Below the lowest batteries of a rack lie cables that nobody should touch or snag. A removable cover closes this part of the rack's face.

Positions are from the lower left fixing hole.

- The rack has six M6 threads: at 0 and 340 mm across, and at 0, 115 and 230 mm up.
- The next panel on the left ends at -11 mm; the one on the right begins at 351 mm.
- The beam below has its top at -120 mm; the beam above has its underside at 262 mm.
- No remaining gap may admit a finger.
- The screws have 12 mm heads. The welded rack may put a thread some tenths of a millimetre out of place.
- No load but a knock from a foot or a tool; dry indoor air.
- It comes off for cable work. 400 a year.

A flat sheet is enough here, as six screws hold it along both sides. I laser cut it from 1.5 mm DC01 and powder coat it; with no bends it lies flat on the uprights and needs no tool.

The space between the neighbours is 362 x 382 mm. I make the cover 358 x 376 mm, which leaves 2 mm at each side and 3 mm above and below. That is too narrow for a finger, yet the cover can be lifted off without moving the next panels.

The holes lie 9 mm from the side edges, so a 12 mm screw head stays 3 mm inside. They are 7.5 mm wide for M6, and this 1.5 mm of play takes up the welded rack's errors. The corners are rounded to 2 mm, for the hands that take the cover off.

CAD program (FreeCAD, mm):

```python
"""Narrow blank. x runs from the rack's middle, y from the uprights' face, z from the ground; the lower left fixing hole is at x = -212.5, z = 375."""

import FreeCAD as App
import Part
from FreeCAD import Vector


def grid(us, vs):
    return [(u, v) for u in us for v in vs]


def span(ends):
    return ends[1] - ends[0]


COLUMN = 445
RACK_TUBE = 40
UPRIGHT_W = 60
RACK_HOLE = 7.5  # for M6 screws into welded uprights
STUB_X, SCREW_IN = (-COLUMN / 2, 137.5), UPRIGHT_W / 2 - RACK_TUBE / 2  # screws lie SCREW_IN to each side of a wide upright's middle
BLANK_T, BLANK_Z, BLANK_SCREW_Z = 1.5, (258, 634), (375, 490, 605)
NARROW_BLANK_X = (STUB_X[0] + SCREW_IN, STUB_X[1] - SCREW_IN)


def block(xs, ys, zs):
    return Part.makeBox(span(xs), span(ys), span(zs), Vector(xs[0], ys[0], zs[0]))


screw_x = NARROW_BLANK_X
top = BLANK_Z[1]
screw_z = BLANK_SCREW_Z

panel = block((screw_x[0] - 9, screw_x[1] + 9), (-BLANK_T, 0), (BLANK_Z[0], top))
corners = [e for e in panel.Edges if abs(e.Length - BLANK_T) < 1e-6]
panel = panel.makeFillet(2, corners)
panel = panel.cut([
    Part.makeCylinder(RACK_HOLE / 2, BLANK_T + 2, Vector(x, -BLANK_T - 1, z), Vector(0, 1, 0))
    for x, z in grid(screw_x, screw_z)
])

result = panel
Part.show(result)
```
